A trolley's load rack has four corner posts. This one, at the front left, also hides the stop button's cable. Heights count from the post's foot, which hangs free beside the chassis, 2 mm higher than its deck: the rack rests on its front and rear lower rails.

1. Carry the top sheet's frame, with the sheet's underside at 593.5 mm.
2. Meet 20 mm wide rails on its right and rear faces: 40 mm tall ones from 0 to 40 mm, and 20 mm tall ones from 573.5 to 593.5 mm.
3. Meet a button plate on the right face, from 523.5 to 573.5 mm.
4. Take in a 4 mm cable from behind at 548.5 mm, through a grommet for an 8 mm hole.
5. Let it out to the right at 25 mm, into the open end of the lower rail, through a grommet for a 10 mm hole.
6. Bear 75 N downward and 25 N sideways at the top.
7. Resist rust when scratched.

We need 300 a year.

The cable has to run inside, so the post is a tube. I take 20 × 20 mm with a 1 mm wall, which matches the width of the rails and gives them flat faces to be welded to. 304 needs no paint that a knock could chip.

Strength is not the difficulty. Between the rails 533 mm stands free, so 25 N sideways gives 25 × 267 = 6.7 N m at its ends. Over a section modulus of about 434 mm³ that is about 15 MPa.

The tube is sawn to 593.5 mm and drilled twice, each time through one wall only: 8 mm in the rear face at 548.5 mm, and 10 mm in the right face at 25 mm. The lower hole opens inside the rail's end, so the cable is hidden there. The foot stays open, and the lower grommet is fitted through it.

The model, in CadQuery:

```python
"""Stop button post."""

import cadquery as cq

GROMMETS = {8: (5, 12, 1.8), 10: (7, 14, 2)}  # hole in the sheet: bore, flange, thickness of the flange
GROMMET_D, WIDE_GROMMET_D = GROMMETS
RACK_Z = 95
HEIGHT = 690
TUBE = 20
TUBE_R = 2
TUBE_WALL, SHELF_T = 1, 1.5
PLATE = 50
STOP_CABLE_Z = 120
POST_L = HEIGHT - SHELF_T - RACK_Z
RAIL_Z = HEIGHT - SHELF_T - TUBE / 2
MUSHROOM_Z = RAIL_Z - (TUBE + PLATE) / 2


def make_tube(height, length):
    bore = (
        cq.Workplane("XY")
        .rect(TUBE - 2 * TUBE_WALL, height - 2 * TUBE_WALL)
        .extrude(length)
        .edges("|Z")
        .fillet(TUBE_R - TUBE_WALL)
    )
    return cq.Workplane("XY").rect(TUBE, height).extrude(length).edges("|Z").fillet(TUBE_R).cut(bore)


def make_front_post():
    return (
        make_tube(TUBE, POST_L)
        .copyWorkplane(cq.Workplane("XZ", origin=(0, TUBE / 2, MUSHROOM_Z - RACK_Z)))
        .circle(GROMMET_D / 2)
        .cutBlind(2 * TUBE_WALL)  # the button's wires go in here
    )


post = (
    make_front_post()
    .copyWorkplane(cq.Workplane("YZ", origin=(TUBE / 2, 0, STOP_CABLE_Z - RACK_Z)))
    .circle(WIDE_GROMMET_D / 2)
    .cutBlind(-2 * TUBE_WALL)  # the cable crosses into the front rim
)

result = post
```
